Four gripper fingers must open and close together, each moved by a bar that slides straight out from a common centre, and this cam moves all four bars at once. It turns on a 12 mm boss; the bars, 90 degrees apart, carry 2.5 mm pegs that must go from 8.8 mm (shut) to 15.35 mm (open) from the centre, and a 3 mm driving peg runs 21 mm along a straight line that passes 25 mm from the centre, starting at the nearest point, which lies in line with one of the bars. There is 2.1 mm of height for it, the driving peg pushes with up to 65 N, two opposite bars may push back with 85 N each, and the yearly need is 20.

The driving peg's path fixes the turn: arctan(21 / 25) = 40 degrees. In that angle each finger peg must move 6.55 mm, so four equal scroll slots rise 0.164 mm a degree. A degree of spare length at each end keeps the pegs off the slots' ends.

All of this is a flat outline, so the cam is laser-cut from 2 mm strip, which leaves 0.1 mm of the height free. Hard 301 stainless resists wear from the pegs, and tumbling smooths the slots.

The slots are 0.2 mm wider than their pegs, 2.7 and 3.2 mm. The hole is 12.2 mm. Each scroll lies in a lobe with 1.5 mm of metal outside it.

The driving arm is 7 mm wide. It is weakest beside its slot, where two strips 1.9 mm wide share the peg's push. With the fingers open, the peg's path is 40 degrees off square to the slot, so the peg bears on it with 65 N / cos 40° = 85 N. Each strip carries 42 N over about 8 mm and bends in an S: 42 N × 8 mm / 2 on 1.2 mm³ is 140 MPa, little for hard 301.

At the shut end the scrolls, drawn as plain arcs, run 44 degrees off the circle, so the bars feel as much side load as push. A longer turn would ease that.

The part in CadQuery (millimetres):

```python
"""Cam plate."""

import math
import cadquery as cq

FINGER_SHUT = -25
FINGER_OPEN = 45
FINGER_ANGLES = (270, 0, 90, 180)
LEVER = 5.8
PEG_D = 2.5
PEG_PLAY = 0.2
CAM_R, CAM_T, CAM_WEB, CAM_SWING, CAM_SHUT_R, CAM_BOSS_D, CAM_EAR_D = 14.3, 2, 1.5, 40, 8.8, 12, 7
BAR_SHUT, BAR_OPEN = (LEVER * math.sin(math.radians(angle)) for angle in (FINGER_SHUT, FINGER_OPEN))
PEG_R, CAM_RISE = CAM_SHUT_R - BAR_SHUT, (BAR_OPEN - BAR_SHUT) / CAM_SWING  # with the fingers upright, and the scroll's rise for each degree
CAM_SHUT, CAM_OPEN = BAR_SHUT / CAM_RISE, BAR_OPEN / CAM_RISE
CAM_ARM_ANGLE = 180 - CAM_SHUT
GRIP_X = -25
SLIDER_PEG = (3, 1.9)
SLIDER_OPEN = GRIP_X * math.tan(math.radians(CAM_ARM_ANGLE + CAM_OPEN))


def polar(r, degrees):
    return r * math.cos(math.radians(degrees)), r * math.sin(math.radians(degrees))


def scroll_slot(width):
    """A round-ended slot along the scroll."""
    points = [cq.Vector(*polar(PEG_R + CAM_RISE * turn, -turn)) for turn in (CAM_SHUT - 1, (CAM_SHUT + CAM_OPEN) / 2, CAM_OPEN + 1)]
    scroll = cq.Edge.makeThreePointArc(*points)
    center, radius = scroll.arcCenter(), scroll.radius()

    def side(offset):
        moved = [center + (point - center) * ((radius + offset) / radius) for point in points]
        return [(point.x, point.y) for point in moved]

    outer, inner = side(width / 2), side(-width / 2)
    return (
        cq.Workplane("XY")
        .moveTo(*outer[0])
        .threePointArc(outer[1], outer[2])
        .tangentArcPoint(inner[2], relative=False)
        .threePointArc(inner[1], inner[0])
        .tangentArcPoint(outer[0], relative=False)
        .close()
        .extrude(CAM_T)
    )


def arm_slot(start, end, width):
    """A round-ended slot along the arm."""
    return (
        cq.Workplane("XY")
        .center(*polar((start + end) / 2, CAM_ARM_ANGLE))
        .slot2D(end - start + width, width, CAM_ARM_ANGLE)
        .extrude(CAM_T)
    )


def cam_plate():
    """Four scroll slots for the push bars' pegs, each in a lobe, and an arm with a straight slot for the slider's."""
    near, far = -GRIP_X - 0.3, math.hypot(GRIP_X, SLIDER_OPEN) + 0.3
    lobe = scroll_slot(PEG_D + PEG_PLAY + 2 * CAM_WEB)
    slot = scroll_slot(PEG_D + PEG_PLAY)

    plate = cq.Workplane("XY").circle(CAM_R).extrude(CAM_T)
    for angle in FINGER_ANGLES:
        plate = plate.union(lobe.rotate((0, 0, 0), (0, 0, 1), angle))
    plate = plate.union(arm_slot(0, far, CAM_EAR_D))

    plate = plate.cut(cq.Workplane("XY").circle(CAM_BOSS_D / 2 + 0.1).extrude(CAM_T))
    for angle in FINGER_ANGLES:
        plate = plate.cut(slot.rotate((0, 0, 0), (0, 0, 1), angle))
    return plate.cut(arm_slot(near, far, SLIDER_PEG[0] + PEG_PLAY))


result = cam_plate()
```
